Coolant must not reach the encoder on the back of a 60 mm square servo motor, so a cap is wanted, 20,000 a year, flame-rated, that also carries the signal socket on top. From the motor's rear face it goes over a 49.6 mm collar, 3 mm high, on a 1.5 mm flat rubber seal, with M3 screws at ±26.5, ±16; inside are a 47 mm round board up to 16 mm back and wires up to 25.5, and 8.5 mm mounting-screw heads must pass outside at ±24.75, ±24.75. The socket's 20 x 38.4 mm plate lies 29.5 mm above the axis, centred 18.8 mm back, with a 12 mm tail and a 1.5 mm O-ring round it, a 2 mm peg 10.5 mm to the right as seen from behind, and four 2.9 mm tapping screws, 13.6 x 32 mm apart, reaching 7.5 mm in.

A box with a socket pad, screw pockets and a seal rebate suits one moulding. Glass-filled PBT is stiff enough to hold the seal and comes flame-rated.

The cup is 29 mm long with 3 mm walls, which leaves 0.5 mm behind the wires. Its corners are fluted for the mounting screws. Grooves at the M3 screws lead their heads down to a 4.6 mm rim, and the grooves' inner walls, a quarter of a millimetre off the collar, centre the cover on it within 0.3 mm sideways and 0.5 mm up and down; the screws in their 3.4 mm holes then hold it within 0.2 mm.

The seal lies in a rebate 1.2 mm deep, so 1.5 mm of rubber is squeezed by a fifth. Round each screw the rim bears directly on the motor, which limits that squeeze.

The wall under the plate is too thin for the tapping screws. Two inner ribs therefore take pilot holes 8.2 mm deep, hollowed between the screws to avoid thick plastic and cut back to clear the round board. The peg's hole lets the socket fit one way only. A slide in the mould forms the pad and everything in it.

CAD program (CadQuery, mm):

```python
"""Encoder cover."""

from math import radians, tan
import cadquery as cq

FRAME = 60
DRAFT = 0.5  # long walls and mouldings
LEAD = 0.3  # lead-in chamfers
TIE_X, TIE_Y = 26.5, 16  # the M3 screws of flange and cover
CLEAR = {2: 2.4, 2.5: 2.9, 3: 3.4}  # clearance holes
FLANGE_T = 6
CORD_ROOM = 1.2
GROOVE_W = 2
BODY_L = 54.5
FLUTE_FROM, FLUTE_R, CORNER_R = 19.9, 5.2, 1.8
BODY_END = FLANGE_T + BODY_L
COVER_L, RIM_T, COVER_WALL, COVER_EDGE = 29, 4.6, 3, 0.6
SCREW_GROOVE = (23.4, 12.8, 3.8)  # across, up, radius
PAD_AT, PAD_H = 69.2, 29.5
REBATE_LIP = 0.8
REBATE_DEEP = 1.2
SCREW_LAND = (TIE_X - 1.8, TIE_Y - 1.8, 1.8)  # round each screw the rim bears on the body
RIB_FROM, RIB_LOW, RIB_CLEAR_D = 12.8, 19.5, 48.8  # ribs for the plate's screws
PILOT_HOLE, PILOT_DEEP = 2.3, 8.2
SIGNAL_AT = 79.3
PLATE_HOLES = (13.6, 32)
TAIL_D = 12
PEG_Y, PEG_D, PEG_L = 10.5, 2, 1.5  # the receptacle fits the cover one way only


def slope(length, angle):
    return length * tan(radians(angle))


def facing_front(z):
    """The plane across the axis at z, for features that grow toward -z."""
    return cq.Plane(origin=(0, 0, z), xDir=(1, 0, 0), normal=(0, 0, -1))


TIES = [(x, y) for x in (-TIE_X, TIE_X) for y in (-TIE_Y, TIE_Y)]


def rounded_square(side, radius):
    square = cq.Workplane("XY").rect(side, side).val()
    return square.fillet2D(radius, square.Vertices())


def fluted_outline(station, groove=None, inset=0):
    """The section of the motor's body and of the cover at a station, a distance behind the motor's front mounting face (its rear face is at BODY_END); groove: (across, up, radius) of a notch at each screw; inset: so far inside the skin."""
    less = slope(station - FLANGE_T, DRAFT) + inset
    outline = (
        cq.Sketch()
        .rect(FRAME - 2 * less, FRAME - 2 * less)
        .rarray(2 * FLUTE_FROM + FRAME, 2 * FLUTE_FROM + FRAME, 2, 2)
        .face(rounded_square(FRAME + 2 * less, FLUTE_R + less), mode="s")
        .reset()
    )
    centres = [FLUTE_FROM + FLUTE_R]  # arcs run smoothly into walls level with their centres
    if groove:
        across, up, radius = groove
        more = slope(station - BODY_END, DRAFT) + inset
        outline = (
            outline.rarray(2 * across + FRAME, 2 * up + FRAME, 2, 2)
            .face(rounded_square(FRAME + 2 * more, radius + more), mode="s")
            .reset()
        )
        centres += [across + radius, up + radius]

    def is_corner(v):
        return all(abs(abs(at) - c) > 1e-3 for at in (v.X, v.Y) for c in centres)

    return outline.vertices().filter(is_corner).fillet(max(CORNER_R - less, CORNER_R / 2)).reset()


# the pad under the signal plate, looking into the cover
COVER_TOP = cq.Plane(origin=(0, PAD_H, SIGNAL_AT - BODY_END), xDir=(0, 0, 1), normal=(0, -1, 0))


def cover_skin():
    """The encoder cover as one solid: rim, grooved cup and the pad on top."""
    pad_from = PAD_AT - BODY_END
    cup = (
        cq.Workplane("XY")
        .placeSketch(fluted_outline(BODY_END, SCREW_GROOVE))
        .extrude(COVER_L, taper=DRAFT)
        .faces(">Z")
        .edges()
        .fillet(COVER_EDGE)
    )
    rim = cq.Workplane("XY").placeSketch(fluted_outline(BODY_END)).extrude(RIM_T, taper=DRAFT)
    above = cq.Workplane("XZ", origin=(0, PAD_H, 0)).rect(2 * FRAME, 2 * FRAME).extrude(-FRAME)
    pad = (
        cq.Workplane("XY", origin=(0, PAD_H, pad_from))
        .rect(2 * (FLUTE_FROM - slope(PAD_AT - FLANGE_T, DRAFT)), 2 * COVER_WALL)
        .extrude(COVER_L - pad_from, taper=DRAFT)
        .cut(above)
    )
    return cup.union(rim).union(pad)


def cover_room():
    """The room in the cover, with the rebate for its seal and two ribs for the plate's screws."""
    rib_from = PAD_AT - BODY_END
    room = (
        cq.Workplane("XY")
        .placeSketch(fluted_outline(BODY_END, SCREW_GROOVE, COVER_WALL))
        .extrude(COVER_L - COVER_WALL, taper=DRAFT)
    )
    rebate = (
        cq.Workplane("XY")
        .placeSketch(fluted_outline(BODY_END, SCREW_LAND, REBATE_LIP))
        .extrude(REBATE_DEEP)
    )
    rib_section = (
        cq.Sketch()
        .push([(side * (RIB_FROM + 6), -RIB_LOW - 6) for side in (-1, 1)])
        .rect(12, 12)
        .reset()
        .circle(RIB_CLEAR_D / 2, mode="s")
    )
    ribs = (
        cq.Workplane(facing_front(COVER_L))
        .placeSketch(rib_section)
        .extrude(COVER_L - rib_from, taper=DRAFT)
    )
    return room.union(rebate).cut(ribs)


def cover_top_holes():
    """What goes into the cover from above: window, O-ring seat, the peg's hole, pilot holes, and a pocket that thins each rib."""
    window = cq.Workplane(COVER_TOP).circle(TAIL_D / 2 + 0.1).extrude(COVER_WALL + 1, taper=DRAFT)
    seat = cq.Workplane(COVER_TOP).circle(TAIL_D / 2 + GROOVE_W).extrude(CORD_ROOM)
    peg = (
        cq.Workplane(COVER_TOP)
        .pushPoints([(0, -PEG_Y)])
        .circle(PEG_D / 2 + 0.15)
        .extrude(PEG_L + LEAD)
    )
    pilots = (
        cq.Workplane(COVER_TOP)
        .rarray(*PLATE_HOLES, 2, 2)
        .circle(PILOT_HOLE / 2)
        .extrude(PILOT_DEEP, taper=DRAFT)
    )
    pockets = (
        cq.Workplane(COVER_TOP)
        .pushPoints([(0, -PLATE_HOLES[1] / 2), (0, PLATE_HOLES[1] / 2)])
        .slot2D(PLATE_HOLES[0] - 2.5 * PILOT_HOLE, PILOT_HOLE)
        .extrude(PILOT_DEEP - 1.5, taper=DRAFT)
    )
    return window.union(seat).union(peg).union(pilots).union(pockets)


def make_encoder_cover():
    """Its origin lies in the face of its rim."""
    tie_holes = (
        cq.Workplane(facing_front(RIM_T))
        .pushPoints(TIES)
        .circle(CLEAR[3] / 2)
        .extrude(RIM_T, taper=DRAFT)
    )
    return cover_skin().cut(cover_room()).cut(cover_top_holes()).cut(tie_holes)


result = make_encoder_cover()
```
